- Closes the front of an insulated cabinet above its door opening. The door's soft seal presses on it.
- Datum: its lower edge (the top of the opening), mid-width, front face.
- Corner posts: front faces flush with this part; their inner cheeks stand 642 mm apart and run 21 mm back.
- Plastic frame strip: lies against the lower edge's inner end, 21 mm behind the front face.
- Door seal: runs 6 mm above the lower edge, 20 N per metre; needs a flat, gap-free face.
- Machine deck: a 2 mm plate that butts on the rear, its top 65 mm up.
- Control fascia: its lower rim, 1 mm thick, butts on the front, 103 mm up.
- Door switch: snaps into a 20 x 7 mm opening, 200 mm right of the middle and 16.5 mm up.
- Foam is injected behind it. It is wiped with detergent and ethanol.
- 200 a year.

The seal loads this rail with only some 13 N, so flatness and closed joints decide its shape. I use 1 mm stainless 304, laser-cut with the switch opening in the same blank, then folded and brushed.

The face is 105 mm high, which takes it just past the fascia's rim and leaves no slit. Flanges 21 mm deep run along the bottom and both ends. The end flanges lie flat on the posts' cheeks, which gives a lap to weld, and the bottom one reaches the plastic strip. At the two lower corners the folds stop 2 mm short, so that they don't collide. A bottom flange no longer than its fold would leave a slot 2 mm wide and 21 mm deep beside each post, which would let foam out and cleaning liquid in. Behind the fold the flange therefore runs on to the posts' cheeks, under the end flanges. Only a notch of 2 x 2 mm stays open at each lower corner of the face. Before foaming, the notches are welded shut with filler, the flange's ends are welded to the cheeks, and both are ground smooth.

The lower fold has a 2 mm outside radius. The face is therefore flat from 2 mm up, and the seal at 6 mm lies on flat metal; the welded seams at the ends are filled and ground flush. The top edge stays unfolded.

CAD program (OpenSCAD, mm):

```openscad
// Head rail.

$fn = 96;

T = 1;  // the usual folded sheet; inside radii are one thickness
WIDTH = 750;
MID_Z = 880;
JAMB = 54;
REBATE = 21;
OPEN_W = WIDTH - 2 * JAMB;
OPEN_H = 1370;
HEAD_H = 105;
SWITCH_X = 200;
SWITCH_Z = 1581.5;
SWITCH_CUT = [20, 7];


// Rectangle from the origin with the corner at the origin rounded.
module rounded(width, height, r) {
    hull() {
        translate([r, r]) circle(r);
        translate([r, 0]) square([width - r, height]);
        translate([0, r]) square([width, height - r]);
    }
}

// Section of sheet folded once, with its outer corner at the origin.
module folded(width, height, t = T) {
    difference() {
        rounded(width, height, 2 * t);
        translate([t, t]) rounded(width, height, t);
    }
}

module channel(width, height, t = T) {
    for (side = [0, 1])
        mirror([side, 0])
            translate([-width / 2, 0])
                folded(width / 2 + t, height, t);  // the halves overlap in the middle
}

module front_rail(height) {
    rotate([90, 0, 90])
        linear_extrude(height = OPEN_W - 4 * T, center = true)
            folded(REBATE, height);
    translate([-OPEN_W / 2, 2 * T, 0])  // behind its fold, the bottom flange runs on to the jambs
        cube([OPEN_W, REBATE - 2 * T, T]);
    translate([0, 0, 2 * T])  // its ends lie on the jambs' returns
        linear_extrude(height = height - 2 * T)
            channel(OPEN_W, REBATE);
}


difference() {
    front_rail(HEAD_H);
    translate([SWITCH_X, 0, SWITCH_Z - MID_Z - OPEN_H / 2])  // door switch
        cube([SWITCH_CUT[0], 4 * T, SWITCH_CUT[1]], center = true);
}
```
